This container collects leaves and sand inside a pool robot, and the owner lifts it out to empty it. The datum is the centre of its rim, level with the deck.

- It drops through a deck opening of 234.4 x 130.4 mm. Posts below end 159 mm down.
- Dirty water arrives through a collar, 165 x 30 mm outside, centred 24 mm ahead, whose top is 150 mm down.
- A silicone flap, 180 x 50 x 2, closes the inlet. A bar holds it with three 3.5 mm screws on the long centre line, at 0 and ±80 mm.
- Water leaves through 180 µm polypropylene cloth, about 200 litres a minute.
- The lid's locating rim is 226.4 x 122.4 mm. Its two end hooks are 18 mm wide, catch 14 mm down and end 30 mm down. A fingertip must reach them from outside.
- Holds at least 3 litres, and 40 N of wet leaves hang from the hooks.
- 30,000 a year.

Volume comes first, so the basket nearly fills the opening: 232 x 128 mm at the rim and 158.5 mm deep, with 2.5 mm walls. It holds about 4.0 litres to the rim, and 3.8 with the lid on, whose hand well hangs into it.

I mould it in PP, so that the polypropylene cloth can be welded straight on. Twenty-four panes give about 600 cm² of opening, so the water crosses them at only 0.06 m/s. Bars 6 mm wide between the panes carry the cloth. The upper panes at the ends are 9 mm shorter, which leaves solid wall under the hooks.

Each end has a window of 19.4 x 16.6 mm. Its upper edge is the hook's catch, and a fingertip pushes the hook in through it.

The inlet is a chimney that stands 34.5 mm above the underside, so settled dirt lies below the flap. A 2 mm chamfer at its mouth finds the collar, although the opening lets the basket wander 1.2 mm. Walls lean by 1° to leave the core.

The part in build123d (millimetres):

```python
"""Basket. The origin lies 191 mm below the centre of its rim, and z points up."""

import math
from build123d import *

X, Y, Z = Vector(1, 0, 0), Vector(0, 1, 0), Vector(0, 0, 1)
SIDES = (1, -1)  # left, right; the nose points to -y


def tan(degrees):
    return math.tan(math.radians(degrees))


DRAFT = 0.6
PILOT = {2.9: 2.3, 3.5: 2.8, 4.2: 3.35}  # holes for thread-forming screws
INTAKE_Y = 72
INTAKE_L = 160
INTAKE_W = 25
BAR_XS = (-80, 0, 80)
SPACER_D = 6.5
SPACER_H = 1.7
RIM_Z = 191
BASKET_Y, BASKET_L, BASKET_W, BASKET_Z, BASKET_TOP, BASKET_WALL, BASKET_DRAFT = 96, 232, 128, 32.5, RIM_Z, 2.5, 1  # four litres to the rim
CHIMNEY_Z = 67
FLAP_BAR_Y = INTAKE_Y + 24
CHIMNEY_LEAD = 2  # the chimney's mouth is chamfered, and finds the intake's collar from anywhere in the deck's opening
HOOK_W = 18
HOOK_CATCH = 14
HOOK_L = 30
MESH_Z = 103
PANE, PANE_PITCH = (44, 58), (50, 64)
END_DROP = 9  # at the basket's ends, panes and mesh stop this much lower, under the hooks' windows


def facing(point, way):
    """The plane at a point that looks along way."""
    way = Vector(way)
    return Plane(point, x_dir=Y if abs(way.X) > 0.9 else X, z_dir=way)


def rod(point, way, length, d, draft=DRAFT):
    """A boss or core pin: d across at point, narrowing along way."""
    if not draft:
        return Solid.make_cylinder(d / 2, length, facing(point, way))
    return Solid.make_cone(d / 2, d / 2 - length * tan(draft), length, facing(point, way))


def pilot(point, way, length, screw, sizes=PILOT):
    """A deep cored hole for a thread-forming screw, with its size halfway along the thread."""
    return rod(point, way, length, sizes[screw] + 0.1, 0.55)


def rounded(w, l, r=0):
    face = Face.make_rect(w, l)
    return face.fillet_2d(min(r, min(w, l) / 2 - 0.05), face.vertices()) if r else face


def pad(point, way, depth, w, l, r=0, draft=DRAFT):
    """A rib, block or pocket: w by l at point, narrowing along way."""
    face = rounded(w, l, r).moved(Location(facing(point, way)))
    return Solid.extrude_taper(face, Vector(way) * depth, draft) if draft else Solid.extrude(face, Vector(way) * depth)


def basket_skin(less=0):
    return pad((0, 0, BASKET_TOP + bool(less)), -Z, BASKET_TOP + bool(less) - BASKET_Z - less, BASKET_L - 2 * less, BASKET_W - 2 * less, 11 - less, BASKET_DRAFT)


def chimney(more=0):
    return pad((0, INTAKE_Y - BASKET_Y, BASKET_Z - (not more)), Z, CHIMNEY_Z - BASKET_Z + 2 * (not more), INTAKE_L + 6 + 2 * more, INTAKE_W + 6 + 2 * more, 7 + more)


rows = [MESH_Z + s * PANE_PITCH[1] / 2 for s in SIDES]
posts = [(x, FLAP_BAR_Y - BASKET_Y) for x in BAR_XS]
with BuildPart() as basket:
    add(basket_skin())
    add(basket_skin(BASKET_WALL), mode=Mode.SUBTRACT)
    add([chimney(2), *[rod((x, y, BASKET_Z + 1), Z, CHIMNEY_Z - BASKET_Z - 1, 9) for x, y in posts], *[rod((x, y, CHIMNEY_Z), Z, SPACER_H, SPACER_D) for x, y in posts]])
    add([chimney(), *[pilot((x, y, CHIMNEY_Z + SPACER_H), -Z, 13, 3.5) for x, y in posts], *[rod((x, y, BASKET_Z), Z, 21, 4.8) for x, y in posts]], mode=Mode.SUBTRACT)
    chamfer(basket.faces().sort_by(Axis.Z)[0].inner_wires().sort_by(SortBy.LENGTH)[-1].edges(), CHIMNEY_LEAD)
    add([pad((PANE_PITCH[0] * (k - 1.5), s * BASKET_W / 2, z), -Y * s, 6, *PANE, 4, 2) for s in SIDES for k in range(4) for z in rows]
        + [pad((s * BASKET_L / 2, PANE_PITCH[0] * t / 2, z - drop / 2), -X * s, 6, PANE[0], PANE[1] - drop, 4, 2) for s in SIDES for t in SIDES for z, drop in zip(rows, (END_DROP, 0))]
        + [pad((s * BASKET_L / 2, 0, BASKET_TOP - (HOOK_CATCH + HOOK_L) / 2), -X * s, 4, HOOK_W + 1.4, HOOK_L - HOOK_CATCH + 0.6, draft=2) for s in SIDES], mode=Mode.SUBTRACT)

result = basket.part
```
